Inside each folding arm of a spraying drone run the leads of the motor's controller: two 12-gauge silicone leads, about 4.5 mm thick each, and two thin 24-gauge ones, about 1.6 mm each. They come bare to the inner end of the arm; from there outward a braided sleeve covers all four. Design what closes the tube round them near each end of the arm.

The tube's bore is 37 mm. The part must keep spray out of the tube and hold the leads where they pass, so that the slack kept for the fold stays between the two ends. It is pushed in by hand and must stay put in vibration. It may have to come out when an arm is repaired. Expect pesticide, fertiliser, dust and sun-warmed tubes. There are two to an arm and six arms, so 4,800 a year.

Sealing a tube and gripping soft leads both call for rubber. EPDM stands weather and water-based chemicals, and at this number it is pressed in a simple two-plate mould.

The rim is 37.8 mm across, 0.8 mm more than the bore, so it holds by its own squeeze and needs no glue. It tapers to 36.4 mm at both faces, which lets it start into the tube from either side.

In the middle is a 7 mm hole. The two thick leads side by side measure about 9 mm, so they press the hole oval. A string drawn tight round the four bare leads, with a thin one in each groove, is about 23.5 mm long. An 8 mm hole is 25.1 mm round, so its rubber wouldn't stretch round them: it would pinch the thick leads at two places, and at the inner end the thin ones could slip. The 7 mm hole is 22 mm round, so the rubber stretches by about 7% and grips all four. Small gaps stay between the leads, so the bung keeps spray out but is not watertight.

Rim and centre are 10 mm long, but only a 2.4 mm web joins them. The rim can then give to the tube and the centre to the leads, each without upsetting the other. Both faces are alike, so the mould parts in the middle and the bung cannot be fitted the wrong way round.

The part in build123d (millimetres):

```python
"""Lead bung. Shuts a tube against spray, and grips the leads that pass through it."""

from build123d import *

TUBE_BORE = 37
BUNG_LENGTH = 10
BUNG_BORE = 7  # less round than the four bare leads, so that the rubber grips them all
ADD = Mode.ADD


def outline(points, plane=Plane.XY, radius=0):
    with BuildSketch(plane) as sketch:
        turn = sum(a[0] * b[1] - a[1] * b[0] for a, b in zip(points, [*points[1:], points[0]]))
        Polygon(*(points if turn > 0 else points[::-1]), align=None)
        if radius:
            fillet(sketch.vertices(), radius)
    return sketch.sketch


def turned(points, plane=Plane.XY, mode=ADD):
    """A profile of (diameter, height) revolved about the plane's normal."""
    section = Plane(plane.origin, plane.x_dir, -plane.y_dir)
    return revolve(outline([(d / 2, z) for d, z in points], section), Axis(plane.origin, plane.z_dir), mode=mode)


half = [(BUNG_BORE, BUNG_LENGTH / 2), (13, BUNG_LENGTH / 2), (14, 1.2), (32, 1.2), (33, BUNG_LENGTH / 2), (TUBE_BORE - 0.6, BUNG_LENGTH / 2), (TUBE_BORE + 0.8, BUNG_LENGTH / 2 - 1.5)]
with BuildPart() as bung:
    turned(half + [(d, -z) for d, z in half[::-1]])

result = bung.part
```
